A removable plate magazine, 40 N when full, needs a carrying handle that folds down to one side so that plates can be loaded from the top. It pivots on 5 mm shoulder screws in the magazine's outer side faces, which are 140 mm apart, with a 1 mm washer behind it and 3 mm of shoulder left. Measured from the pivot axis, the magazine's top is 38 mm up and its edges are 47.6 mm to either side, the next magazine begins 69.4 mm away, and a fixed bar with its top 9.1 mm below the axis, about 63.6 mm out, supports the folded handle through 0.6 mm thick sleeves. Gloved fingers must fit under the raised grip, and 1000 are needed a year.

Swinging up, the grip has to pass the magazine's top corner, which is √(47.6² + 38²) = 60.9 mm from the pivot. I put the grip's inner face at 62.5 mm and its outer face at 65 mm. That clears the corner by 1 mm even with a sleeve on, and the next magazine by over 3 mm. Raised, it leaves 24.5 mm above the magazine for fingers.

One strap of 5052, 17 x 2.5 mm, is laser-cut and bent twice into a U. Its thickness leaves 0.5 mm of play under the screw heads, and half its width plus a sleeve matches the 9.1 mm down to the resting bar. If the full 40 N hangs from the middle of the grip, 40 x 145 / 4 = 1450 N mm gives 82 MPa, under half the yield. The ends are rounded to 8 mm, and the strap is anodised.

CAD program (FreeCAD, mm):

```python
"""Handle, folded down toward -y. Its pivot axis runs along x at y = 0, z = HANDLE_Z."""

import FreeCAD as App
import Part
from FreeCAD import Vector

WALL_X = 70
FRAME_X = 77
HANDLE_Z = 556
HANDLE_W = 17
HANDLE_REACH = 65
HANDLE_GAP = 1
STRAP = 2.5


def block(half_x, y_min, y_max, radius):
    """A block as high as the handle, with its two upright edges at y_min rounded."""
    box = Part.makeBox(2 * half_x, y_max - y_min, HANDLE_W,
                       Vector(-half_x, y_min, HANDLE_Z - HANDLE_W / 2))
    corners = [e for e in box.Edges
               if abs(e.CenterOfMass.y - y_min) < 0.001
               and abs(e.CenterOfMass.z - HANDLE_Z) < 0.001]
    return box.makeFillet(radius, corners)


x = WALL_X + HANDLE_GAP + 0.2 + STRAP / 2

# bent strap, with inside radii of one thickness
outer = block(x + STRAP / 2, -HANDLE_REACH, HANDLE_W / 2, 2 * STRAP)
inner = block(x - STRAP / 2, STRAP - HANDLE_REACH, HANDLE_W, STRAP)
handle = outer.cut(inner)

# rounded ends
tips = [e for e in handle.Edges
        if abs(e.CenterOfMass.y - HANDLE_W / 2) < 0.001
        and abs(abs(e.CenterOfMass.z - HANDLE_Z) - HANDLE_W / 2) < 0.001]
handle = handle.makeFillet(8, tips)

# screw holes through both ends
bore = Part.makeCylinder(5.2 / 2, 2 * FRAME_X, Vector(-FRAME_X, 0, HANDLE_Z), Vector(1, 0, 0))

result = handle.cut(bore)
Part.show(result)
```
